Rear panel of a robot's base, where the machine cables and air lines plug in. Users push and pull on it by hand every time the robot is moved.

Positions are from the centre line and the bench. The panel lies on a flat milled face about 88 mm wide and 73 mm high, with M3 threads at (±39, 22) and (±39, 62). In the middle of this face is an opening for the sockets' bodies and the unions' nuts, 71 mm wide at the bench and 64 mm at its top, 67 mm up. The panel carries:
- a power socket centred at height 34: body 38 × 17 mm, flange 58 × 21 mm, two M3 jack posts 50 mm apart;
- a 25-way D-sub at height 57: body 41.3 × 10.7 mm with sides leaning 10°, flange 53.04 × 12.55 mm, two M3 jack posts 47.04 mm apart;
- four M8 bulkhead air unions, 10 mm hexagon, at height 12, ±9 and ±27 from centre.

There is no room for nuts behind the jack posts. Indoors, 1,000 a year.

With no nuts behind the posts, the sheet itself must hold their threads. I take 2.5 mm DC01, which gives M3 five turns of thread. It is laser cut, tapped in a jig, deburred and zinc plated.

The plate is 87 by 70.5 mm with 3 mm corners and starts 0.5 mm above the bench, so it never carries the robot. The power opening is 38.6 by 17.6 mm, 0.3 mm clear all round. The D-shaped opening is 42.5 by 11.4 mm and keeps the 10° sides. The unions pass through 8.3 mm holes and are held by their own panel nuts.

Between the flanges of the two sockets 6.2 mm of plate remains. The four fixing holes are 3.4 mm, beside the sockets. Between them the plate bridges the casting's opening, so hand forces bend it. With a pull of 100 N on the power plug, each jack post puts 50 N on the plate 14 mm from the line of the screws, which makes 700 N·mm. Even if the strip below the power opening took all of this, 16.4 mm wide beside a union's hole, it would see 41 MPa, and DC01 yields at 140 MPa or more.

The model, in CadQuery:

```python
"""Connector plate, drawn lying flat: x from the centre line, y up from the bench, z out of the base, with z = 0 on the casting."""

import math
import cadquery as cq

CLEAR = {2.5: 2.9, 3: 3.4, 4: 4.5, 5: 5.5, 8: 9}


def keystone(wide, high, lean, r=2):
    """The corner centres of a connector's shell, whose short sides lean in toward the bottom."""
    u, v = wide / 2 - r, high / 2 - r
    low = u - 2 * v * math.tan(math.radians(lean))
    return [(-low, -v), (low, -v), (u, v), (-u, v)]


PANEL_W, PANEL_H, PANEL_SCREWS = 87, 71, [(y, z) for y in (-39, 39) for z in (22, 62)]
# Sockets: z, opening, lean, posts
POWER_SOCKET = (34, (38.6, 17.6), 0, 50)  # M series, 34 ways
SIGNAL_SOCKET = (57, (42.5, 11.4), 10, 47.04)  # D-sub 25, shell B of IEC 60807-3
UNION_SPOTS = [(y, 12) for y in (-27, -9, 9, 27)]
PANEL_T = 2.5

JACK_POSTS = [(way * posts / 2, z) for z, _, _, posts in (POWER_SOCKET, SIGNAL_SOCKET) for way in (-1, 1)]

part = (
    cq.Workplane("XY")
    .box(PANEL_W, PANEL_H - 0.5, PANEL_T, centered=(True, False, False))
    .translate((0, 0.5, 0))
    .edges("|Z")
    .fillet(3)
)

for z, opening, lean, _ in (POWER_SOCKET, SIGNAL_SOCKET):
    part = part.cut(
        cq.Workplane("XY", origin=(0, z, -1))
        .polyline(keystone(*opening, lean))
        .close()
        .offset2D(2)
        .extrude(PANEL_T + 2)
    )

# panel screws, unions and jack posts
for d, spots in ((CLEAR[3], PANEL_SCREWS), (8.3, UNION_SPOTS), (3, JACK_POSTS)):
    part = part.faces(">Z").workplane(origin=(0, 0, PANEL_T)).pushPoints(spots).hole(d)

result = part
```
